- Carries one corner of a debris basket that slides fore and aft in the tunnel of a floating robot. Four per robot, 120,000 a year.
- Datum: the tunnel's wall, at the height of the basket's floor. The wall leans 1 degree, wider below.
- The basket's side runs 5.1 mm from the wall. The underside of its floor is solid from there to 13 mm from the wall, then mesh begins.
- On the wall are two upright ribs, 1.6 mm proud and undercut at 30 degrees on their outer flanks, with inner flanks 24 mm apart. That is at their lower ends, where each is 1.5 mm thick at the wall; upward they widen, by 0.6 degrees on the inner flank and 1.3 degrees on the outer. They start 18 mm below the datum. A stop rib between them begins 6 mm above it.
- The hull is ASA.
- Load: a full basket of 12 N, let go half drawn out, tips up against the roof and puts 30 N on two runners, so 15 N. Further out, the owner holds it.
- The basket must enter without catching. Pool water and sun.

I mould the runner in the hull's own ASA, so that solvent cement welds the two. Cement is weak in peel, so two slots take the wall's dovetail ribs with 0.1 mm of play. The runner is pushed up them to the stop, and a 4 mm hole lets the cement be dosed from the front.

The plate is 48 x 24 mm and 3.4 mm thick, which leaves about 1.7 mm beside the basket. From it a shelf 32 mm long and 2.2 mm thick reaches 9.5 mm from the wall. The basket rests on the last 4 mm, and the shelf stays clear of the mesh.

With 15 N at its edge, 6.1 mm from the plate, the shelf's root sees 92 N mm. A tipped basket bears only on the end of the shelf's flat top, 3.5 mm short of the shelf's own end. Spread at 45 degrees, the load takes 6.1 + 3.5 = 9.6 mm of root, so the stress is 92 / (9.6 x 2.2² / 6), about 12 MPa. ASA yields at some 40 MPa, so the shelf holds. A 1.2 mm round there spares the corner. Both ends of the shelf drop 2 mm at 30 degrees, so the basket rides up from either side, and one shape serves all four places.

The model, in build123d:

```python
"""Runner. A plate that goes up the hull's dovetail and guides the basket's side, with a thin shelf on which the basket slides, z = 0. Both have a lead-in at each end."""

from math import acos, cos, radians, tan
from build123d import *

ROOF = 135
TUNNEL_DRAFT = 1
RUNNER_W = 48
RUNNER_Z = (-18, 6)
RUNNER_T = 3.4
RUNNER_R = 5
RUNNER_HOLE, RUNNER_HOLE_Z = 4, -11.5
SHELF, SHELF_LEAD = (32, 2.2, 9.5), 2  # long, thick, and how far it stands from the wall; its lead-in's depth
TENON_AT, TENON_PROUD, TENON_FLARE = 12, 1.6, 30  # the dovetail that carries each runner
BASKET_Z = (62, 133.5)


def slope(angle):
    return tan(radians(angle))


def rounded(corners, plane=Plane.XY, inset=0.0):
    """A closed outline through corners (u, v, radius), anticlockwise, moved inward by inset."""
    edges, ends = [], []
    for before, here, after in zip(corners[-1:] + corners[:-1], corners, corners[1:] + corners[:1]):
        point, radius = Vector(*here[:2]), here[2] if len(here) > 2 else 0
        come, go = (point - Vector(*before[:2])).normalized(), (Vector(*after[:2]) - point).normalized()
        half, hand = acos(come.dot(go)) / 2, 1 if come.cross(go).Z > 0 else -1
        within = (go - come).normalized()
        point += within * (hand * inset / cos(half))
        radius = radius and radius - hand * inset
        ends.append((point - come * radius * tan(half), point + go * radius * tan(half)))
        if radius:
            edges.append(Edge.make_three_point_arc(ends[-1][0], point + within * radius * (1 / cos(half) - 1), ends[-1][1]))
        edges.append(None)
    lines = iter(Edge.make_line(a[1], b[0]) for a, b in zip(ends, ends[1:] + ends[:1]))
    return plane.from_local_coords(Wire([edge or next(lines) for edge in edges]))


def tenons(play=0.0):
    """The two ribs of a runner's dovetail, in the runner's place: y out of the tunnel's wall, z up. They widen toward the roof, for draft."""
    low, top, flare = RUNNER_Z[0] - play, ROOF - 1.2 - BASKET_Z[0], slope(TENON_FLARE)

    def section(z, side):
        wall, inner, outer = z * slope(TUNNEL_DRAFT), TENON_AT - play - (z - low) * slope(0.6), TENON_AT + 1.5 + play + (z - low) * slope(1.3)
        return Wire.make_polygon([(side * x, wall + y, z) for x, y in [(inner, -0.8), (outer - 0.8 * flare, -0.8), (outer + (TENON_PROUD + play) * flare, TENON_PROUD + play), (inner, TENON_PROUD + play)]])

    return [Solid.make_loft([section(low, side), section(top, side)], ruled=True) for side in (1, -1)]


(long, thick, out), (low, top), half = SHELF, RUNNER_Z, RUNNER_W / 2
end, knee, front = long / 2, long / 2 - SHELF_LEAD / slope(30), Plane.XZ.offset(-RUNNER_T)
outline = [(-half, low, RUNNER_R), (half, low, RUNNER_R), (half, top, 2), (-half, top, 2)]
shelf = [(-end, -SHELF_LEAD - 1.8, 0.5), (0.6 - knee, -thick, 3), (knee - 0.6, -thick, 3), (end, -SHELF_LEAD - 1.8, 0.5), (end, -SHELF_LEAD, 0.5), (knee, 0, 4), (-knee, 0, 4), (-end, -SHELF_LEAD, 0.5)]
with BuildPart() as runner:
    extrude(Face(rounded(outline, Plane.XZ.offset(1))), RUNNER_T + 1, (0, 1, 0), taper=1)
    chamfer(runner.faces().sort_by(Axis.Y)[-1].edges(), 1)
    add(Solid.make_loft([rounded(shelf, front), rounded(shelf, Plane.XZ.offset(-out), (out - RUNNER_T) * slope(0.6))], ruled=True))
    fillet(runner.faces().filter_by(front).sort_by(SortBy.AREA)[-2].inner_wires()[0].edges(), 1.2)
    split(bisect_by=Plane((0, 0, 0), z_dir=(0, 1, -slope(TUNNEL_DRAFT))))
    add(tenons(0.1), mode=Mode.SUBTRACT)
    add(Solid.make_cylinder(RUNNER_HOLE / 2, RUNNER_T + 2, Plane((0, -1, RUNNER_HOLE_Z), z_dir=(0, 1, 0))), mode=Mode.SUBTRACT)  # the cement is dosed through it

result = runner.part
```
